We need the mounting panel for the left electrical bay of a wire saw. It carries five servo drives, up to 250 mm high and 230 deep, two 560 mm rows of rail devices up to 134 deep, cable ducts and a small circuit board: 16 kg in all.

Heights are from the bay's shelf, depths from the machine's middle, lengths from the rear cover. The bay is 644 mm long. A beam crosses above it at height 773, from 268 to 498 along, and the roof lies at 793. The shelf takes M6 screws at 33 and 613 along, at depth 331, and the beam at 288 and 358 along, at depth 248. Behind the panel an iron headstock stands at depth 302 up to height 160, then slopes back to 202 at height 330. Nothing may reach beyond depth 468, where the door's hand space begins.

The fan, over the roller motors, draws 300 m³/h from outside the panel past the drives. A key for a motor coupling comes through level, at height 189 and 420 along. Cables come through by five grommets, each for a 50 mm hole. Dry, earthed, 30 a year.

The deep drives decide the shape. On a flat panel in front of the headstock, at depth 311, a 230 mm drive would reach 541, and the limit is 468. So the panel steps back by 83 mm at height 330, where the headstock slopes away. The drives hang on the upper face and end at 458; the shallower rail devices take the lower one.

It is laser cut and folded from 3 mm galvanised sheet. That thickness gives an M5 thread nearly four turns, so drives and rails screw straight in, and unpainted zinc makes a good earth. Flanges of 36 mm stiffen both ends. Two M6 screws hold the foot, and two the top.

Between shelf and beam there are 773 mm, and those are welded in, to within about 3 mm. A panel of that full height might not go in, and in plain 6.6 mm holes, with 0.3 mm of play each way, its top screws might miss their threads. So the panel is 768 mm high, which leaves 3 mm for the welding and 2 for its own folds, and its two top holes are 12 mm, for 3 mm of play each way. Pack the gap under the beam at both screws, which must be M6 x 20 with wide washers: should the gap come out at 10 mm, they still reach 5 mm into the beam.

At 636 mm the panel nearly fills the bay, so the air has to rise past the drives. It leaves by eight slots of 44 by 66 mm above them, and some by the 25 mm gap under the roof. Even if all 300 m³/h went through the slots' 228 cm², that would be 3.7 m/s. A 16 mm hole passes the key.

The part in FreeCAD (millimetres):

```python
"""Control panel. x runs along the bay from the panel's middle, 323 from the rear cover; y is the height above the floor, with the shelf at 1085; z is the depth.

In the sizes below x is the length from the rear cover less 598, y the depth and z the height above the floor.
"""

import FreeCAD as App
import Part
from FreeCAD import Vector
import math

SIDES = (-1, 1)
ROOF_Z = 1880
SHEET = 2  # the roof's thickness
EAVES_Z = ROOF_Z - SHEET
SHELF_Z = 1085
BAY_X = -275  # middle of shelves and electrical panels
BEAM_THICK = 20
ROLLER_Z = 1245
PAD_X = 100
COUPLING_AT = -260
PANEL_T, PANEL_HALF, PANEL_LOW_Y, PANEL_HIGH_Y, PANEL_STEP_Z, PANEL_FLANGE = 3, 318, 311, 228, 1415, 36  # it reaches nearly from end to end of the bay, so the air must rise past the drives
PANEL_FOOT_SCREWS, PANEL_TOP_SCREWS, PANEL_SCREW_OUT = (-290, 290), (-35, 35), 20
PANEL_PLAY, PANEL_TOP_HOLE = 5, 12  # the gap under the beam, for 3 of error in the welding and 2 in the folds, is packed at both screws; these are M6 under wide washers
DIN_Z = (1146, 1338)
DIN_SCREWS = (-272, 272)
DUCT_X = -220
DUCT_Z = (1224, 1455)
DUCT_SCREWS = (-190, 190)
DUCT_TIE = 215
DRIVE_Z = 1628
REAR_DRIVE_Z = 1670
DRIVES = {"Spindle drive": ((76, 238), 6, DRIVE_Z), "Tension drive": ((68, 168), 5, REAR_DRIVE_Z),
          "Feed drive": ((38, 156), 5, DRIVE_Z), "Traverse drive": ((0, 156), 5, DRIVE_Z)}  # holes, hole, z
PANEL_DRIVES = {"left traverse": ("Traverse drive", -120), "left spool": ("Spindle drive", -190), "feed": ("Feed drive", -265),
                "left roller": ("Spindle drive", -340), "left tension arm": ("Tension drive", -520)}
BOARD_AT = (-434, 1570)
BOARD_HOLES = (60, 90)
GROMMET_D = 50
PANEL_WAYS = {"link": (-480, 1458), "motors": (-540, 1458), "upper": (-540, 1518), "signals": (-540, 1810), "bus": (-120, 1810)}  # x, z
PANEL_VENTS, PANEL_VENT, PANEL_VENT_Z = (*range(-475, -180, 58), -55, 3), (44, 66, 8), 1805
COUPLING_OUTSIDE, COUPLING_HUB, COUPLING_BORE = 81, 36, 35
CLEAR = {6: 6.6}
KEY_HOLE = 11  # a key reaches each coupling's screw


def corners(wide, high):
    return [(u * wide / 2, v * high / 2) for u in SIDES for v in SIDES]


def holes(points, d, z0, z1):
    """Cutters along z that run 1 past both ends."""
    return [Part.makeCylinder(d / 2, z1 - z0 + 2, Vector(u, v, z0 - 1)) for u, v in points]


def flange_holes(across, d, y0, y1, z):
    """Cutters along y that run 1 past both ends."""
    return [Part.makeCylinder(d / 2, y1 - y0 + 2, Vector(x, y0 - 1, z), Vector(0, 1, 0)) for x in across]


def oblong(wide, high, r, middle, z0, z1):
    """A cutter with rounded corners that runs 1 past both ends."""
    box = Part.makeBox(wide, high, z1 - z0 + 2, Vector(middle[0] - wide / 2, middle[1] - high / 2, z0 - 1))
    return box.makeFillet(r, [e for e in box.Edges if e.BoundBox.ZLength > 1])


def folded(points, t, x):
    """The section of a bent strip, across x: one face runs through the points, and the metal lies to its left. The bends' inside radius is t."""
    spots = [Vector(x, y, z) for y, z in points]
    ways = [(b - a).normalize() for a, b in zip(spots, spots[1:])]
    lefts = [Vector(0, -w.z, w.y) for w in ways]
    start, end = [Part.makeLine(spots[k], spots[k] + lefts[k] * t) for k in (0, -1)]
    faces = []
    for depth in (0, t):
        edges = []
        last = spots[0] + lefts[0] * depth
        for k in range(len(ways) - 1):
            turn = math.atan2(ways[k].cross(ways[k + 1]).x, ways[k].dot(ways[k + 1]))
            r = 2 * t if turn > 0 else -t
            centre = spots[k + 1] - ways[k] * (r * math.tan(turn / 2)) + lefts[k] * r
            arc = [centre - n * (r - depth) for n in (lefts[k], (lefts[k] + lefts[k + 1]).normalize(), lefts[k + 1])]
            edges += [Part.makeLine(last, arc[0]), Part.Arc(*arc).toShape()]
            last = arc[2]
        edges.append(Part.makeLine(last, spots[-1] + lefts[-1] * depth))
        faces.append(edges)
    near, far = faces
    return Part.Face(Part.Wire(near + [end] + far[::-1] + [start]))


def drive_screws(spacing):
    """Two screws on a diagonal, or in one column."""
    return [(-side * spacing[0] / 2, side * spacing[1] / 2) for side in SIDES]


def on_panel(side, x, z):
    return side * (BAY_X - x), z


def panel_taps(side):
    """The places of its tapped holes, by their size."""
    points = {4: [], 5: [(u, z) for u in DIN_SCREWS for z in DIN_Z] + [on_panel(side, DUCT_X + u, z) for u in DUCT_SCREWS for z in DUCT_Z]}
    points[5].append(on_panel(side, DUCT_X - DUCT_TIE, DUCT_Z[1]))
    for name, x in PANEL_DRIVES.values():
        spacing, hole, drive_z = DRIVES[name]
        points[hole - 1] += [on_panel(side, x - side * u, drive_z + v) for u, v in drive_screws(spacing)]
    return points


def panel_key_way(side):
    """Where the key for a lower roller's coupling passes the panel, between the duct and the devices above it."""
    return on_panel(side, PAD_X + COUPLING_AT - COUPLING_HUB / 2, ROLLER_Z + (COUPLING_BORE + COUPLING_OUTSIDE) / 4)


side = -1

top, low, high = EAVES_Z - BEAM_THICK - PANEL_PLAY, PANEL_LOW_Y - PANEL_T, PANEL_HIGH_Y - PANEL_T

# stepped in over the headstock
section = folded([(SHELF_Z, low + PANEL_FLANGE), (SHELF_Z, low), (PANEL_STEP_Z, low), (PANEL_STEP_Z, high), (top, high), (top, high + PANEL_FLANGE)], PANEL_T, -PANEL_HALF)
panel = section.extrude(Vector(2 * PANEL_HALF, 0, 0))

cutters = flange_holes(PANEL_FOOT_SCREWS, CLEAR[6], SHELF_Z, SHELF_Z + PANEL_T, PANEL_LOW_Y + PANEL_SCREW_OUT)
cutters += flange_holes(PANEL_TOP_SCREWS, PANEL_TOP_HOLE, top - PANEL_T, top, PANEL_HIGH_Y + PANEL_SCREW_OUT)
for d, points in panel_taps(side).items():
    cutters += holes(points, d, high, PANEL_LOW_Y)
cutters += holes([on_panel(side, *way) for way in PANEL_WAYS.values()], GROMMET_D, high, PANEL_HIGH_Y)
for x in PANEL_VENTS:  # the drives' air leaves to the fan
    cutters.append(oblong(*PANEL_VENT, on_panel(side, x, PANEL_VENT_Z), high, PANEL_HIGH_Y))
cutters += holes([panel_key_way(side)], KEY_HOLE + 5, low, PANEL_LOW_Y)
board_x, board_z = on_panel(side, *BOARD_AT)
cutters += holes([(board_x + u, board_z + v) for u, v in corners(*BOARD_HOLES)], 4.2, high, PANEL_HIGH_Y)

result = panel.cut(cutters)
Part.show(result)
```
